Dust and oil mist must be kept out of a carriage that moves at 400 mm/s, by wiping the rail's two ball tracks and the ball screw at each end. From the rail's base and middle, the tracks fit 5 mm balls at ±30.25 mm, 23 mm up, in a channel 61 mm wide with its floor 10.5 mm up in the middle and its wall tops at 30.5 mm; the screw is 15 mm in diameter, 32 mm up, with two right-hand grooves for 3 mm balls on a 15.5 mm circle at 10 mm lead, which lie straight above and below its axis at the carriage's middle, 48.5 mm in from the inner face of the plate that carries the part. The part is carried by a steel plate 58 mm wide and 0.6 mm thick, leaves room for M3 heads (±23.5 mm, 30.5 mm up), 8 mm stops (±15 mm, 21 mm up) and an M4 grease nipple 5 mm across flats (17.25 mm to the right seen from outside, 40 mm up), and closes the ends of side seals that lie over the rail's walls; 10,000 a year.

Oil mist and grease rule out natural rubber, so this is nitrile, cured directly on its steel plate. The bond does away with a separate fastening.

Rubber presses hardest in the rail's tracks, where dirt would go straight under the balls: there it is 0.25 mm oversize. Along the floor, the walls, the 0.5 mm chamfers at the walls' inner top edges and under the ears it is 0.1 mm oversize. A gap of 0.2 mm there would save drag, but fine dust and oil mist would pass through it and reach the balls from the side. The M3 screws have 0.2 mm of play in the plate, more than that press, so they are tightened only when the carriage is in the rail and the rubber has centred the plate. The grease nipple clamps the plate too, so it is tightened after them.

Two things are asked of the rail's designer. The ends of the channel need 0.3 mm chamfers, so that they don't cut the rubber as the carriage goes on. And the six screw holes in the floor, 11 mm wide, need caps; until these are in, dust and mist still pass under the rubber at each hole. The floor slopes by 13° there, so flat caps won't do: their tops must be cut flush with the slope, and the rail's M6 screws need low heads, 4 mm high, which leave 2.5 mm for the cap at its thin side.

Round the screw, a lip 0.8 mm thick is 0.1 mm tight on the lands and has a lobe in each of the two grooves. A plain round hole would leave both grooves open.

Ears reach out to 35 mm from the middle, press on the rail's walls, and close the gap under the side seals at their ends. At 34 mm they would stop short of the side seals' lips, which touch the walls from 34.2 mm out. The rubber is cut back to 7.5 mm round the M3 screws, so their heads clamp on steel and don't loosen as rubber creeps. Total thickness is 1.5 mm.

CAD program (CadQuery, mm):

```python
"""End seal. Rubber on the seal plate; it wipes the ball tracks, the rest of the channel and the screw, and leaves the steel bare under the screws."""

import math
import cadquery as cq

AXIS_Z = 32  # the screw's axis
BREAK = 0.3
CLEARANCE = {3: 3.4, 4: 4.5, 5: 5.5, 6: 6.6}
RAIL_H = 30.5
CHANNEL_W = 61
FLOOR_Z, FLOOR_FLAT_W, CORNER_Z, CORNER_R = 10.5, 22, 15, 3
CONTACT_ANGLE = 45
GUIDE_BALL = 5
ROW_X = 30.25
ROW_Z = 23
TURN_R = 6.5
NUT_BALL = 3
CONFORMITY = {GUIDE_BALL: 0.52, NUT_BALL: 0.54}  # each flank's radius, in ball diameters
PITCH_R = 7.75
LEAD = 10
STARTS = 2
BLOCK_L = 75
BLOCK_CHAMFER = 1
CAP_T = 11
CAP_H = 45
CAP_BORE_D = 16.5
CAP_M = 3
CAP_SCREW_X = 23.5
CAP_SCREW_Z = 30.5
PORT_Z = 40
SEAL_T, SEAL_PRESS, SEAL_BORE_D, SEAL_SCREW_D, SEAL_PORT_D, SEAL_CORNER_R = 1.5, 0.1, 15.3, 7.5, 6, 1.5  # the press is on the rail's floor, walls and wall tops
EAR_X, EAR_H, EAR_TIP = 35, 4, 0.5  # the end seal's ears lie on the rail's walls and close the side seals' ends
EAR_ROOT = 0.44  # fills the 0.5 chamfers at the walls' inner top edges, with the same press
WIPER_PRESS = 0.25  # of the end seal in the rail's tracks and the screw's grooves
SCREW_LIP_T, SCREW_LIP_PRESS = 0.8, 0.1  # the end seal's lip on the screw, and its press on the lands
PLATE_T, PLATE_INSET, PLATE_GAP, PLATE_BORE_D, PLATE_PORT_D = 0.6, 1.3, 1.5, 19, 4.2  # inset from the cap's top, gap to the channel
BUMPER_D = 8
BUMPER_X = 15
BUMPER_Z = 21
BUMPER_PLAY = 0.2
SCREW_D = 15
RETURN_X = ROW_X - 2 * TURN_R  # the guide's return holes; the grease port lies above one
SIDES = (-1, 1)
CAP_HOLES = [(s * CAP_SCREW_X, CAP_SCREW_Z) for s in SIDES]
BUMPERS = [(s * BUMPER_X, BUMPER_Z) for s in SIDES]
PORT = (-RETURN_X, PORT_Z)


def flank_point(ball, angle, stretch=1, stock=0):
    """(depth, half width) of a gothic arch, from the ball's centre, where its flank has turned by angle."""
    radius, off = CONFORMITY[ball] * ball - stock, (CONFORMITY[ball] - 0.5) * ball
    depth, half = (radius * f(math.radians(angle)) - off * f(math.radians(CONTACT_ANGLE)) for f in (math.cos, math.sin))
    return depth, stretch * half


def groove_stretch(way):
    """How much wider a ball groove is along the screw than square to its helix; way is 1 in the nut and -1 on the screw."""
    contact_r = PITCH_R + way * flank_point(NUT_BALL, CONTACT_ANGLE)[0]
    return math.sqrt(1 + (LEAD / (2 * math.pi)) ** 2 / (PITCH_R * contact_r))


def mirrored_plate(half, thickness):
    """A plate from y = 0 outward; half is the right side of its outline, from the bottom up."""
    points = half + [(-x, z) for x, z in reversed(half)]
    return cq.Workplane("XZ").polyline(points).close().extrude(-thickness)


def channel_plate(width, gap, top, corner, thickness):
    """A plate that runs in the rail: gap above its floor, with chamfered top corners."""
    half = [(FLOOR_FLAT_W / 2, FLOOR_Z + gap), (width / 2, CORNER_Z + gap), (width / 2, top - corner), (width / 2 - corner, top)]
    return mirrored_plate(half, thickness).edges("|Y").edges(">>Z[1]").fillet(CORNER_R)


def discs(d, places, thickness):
    """Discs of diameter d at places (x, z), from y = 0 outward."""
    return cq.Workplane("XZ").pushPoints(places).circle(d / 2).extrude(-thickness)


def make_seal_plate():
    """The end seal's steel back; y = 0 lies on the carriage's end cap, and y runs outward from it."""
    plate = channel_plate(CHANNEL_W - 2 * PLATE_GAP, PLATE_GAP, CAP_H - PLATE_INSET, BLOCK_CHAMFER, PLATE_T)
    for d, places in ((PLATE_BORE_D, [(0, AXIS_Z)]), (CLEARANCE[CAP_M], CAP_HOLES), (PLATE_PORT_D, [PORT]), (BUMPER_D + BUMPER_PLAY, BUMPERS)):
        plate = plate.cut(discs(d, places, PLATE_T))
    return plate


def screw_lip():
    """The end seal's lip about the screw's axis: a ring on the lands, with a lobe in each groove whose edges scrape the flanks."""
    half = []
    for angle in range(15, 91, 15):
        depth, width = flank_point(NUT_BALL, angle, groove_stretch(-1))
        turn = 2 * math.pi * (width - SCREW_LIP_T / 2 + WIPER_PRESS) / LEAD
        half.append(((PITCH_R - depth) * math.cos(turn), (PITCH_R - depth) * math.sin(turn)))
    groove_angle = -90 - 360 * (BLOCK_L / 2 + CAP_T + SCREW_LIP_T / 2) / LEAD
    lobe = (
        cq.Workplane("XZ", origin=(0, 0, AXIS_Z))
        .spline([(x, -y) for x, y in reversed(half)] + half)
        .lineTo(SCREW_D, half[-1][1])
        .lineTo(SCREW_D, -half[-1][1])
        .close()
        .extrude(-SCREW_LIP_T)
        .intersect(discs(CAP_BORE_D, [(0, AXIS_Z)], SCREW_LIP_T))
    )
    lip = (
        cq.Workplane("XZ", origin=(0, 0, AXIS_Z))
        .circle(CAP_BORE_D / 2)
        .circle(SCREW_D / 2 - SCREW_LIP_PRESS)
        .extrude(-SCREW_LIP_T)
    )
    for k in range(STARTS):
        lip = lip.union(lobe.rotate((0, 0, AXIS_Z), (0, -1, AXIS_Z), groove_angle + k * 360 / STARTS))
    return lip


side, ear_z = CHANNEL_W / 2 + SEAL_PRESS, RAIL_H - SEAL_PRESS
ear = [(side, ear_z - EAR_ROOT), (side + EAR_ROOT, ear_z), (EAR_X, ear_z), (EAR_X, ear_z + EAR_TIP), (side, ear_z + EAR_H)]
seal = (
    channel_plate(2 * side, -SEAL_PRESS, CAP_H - BREAK, BLOCK_CHAMFER, SEAL_T)
    .edges("|Y")
    .edges(">>Z[-1] or >>Z[-2]")
    .fillet(SEAL_CORNER_R)
    .union(mirrored_plate(ear, SEAL_T))
    .union(discs(GUIDE_BALL + 2 * WIPER_PRESS, [(s * ROW_X, ROW_Z) for s in SIDES], SEAL_T))
)
for d, places in ((SEAL_BORE_D, [(0, AXIS_Z)]), (SEAL_SCREW_D, CAP_HOLES), (SEAL_PORT_D, [PORT]), (BUMPER_D + BUMPER_PLAY, BUMPERS)):
    seal = seal.cut(discs(d, places, SEAL_T))
seal = seal.union(screw_lip()).cut(make_seal_plate())

result = seal
```
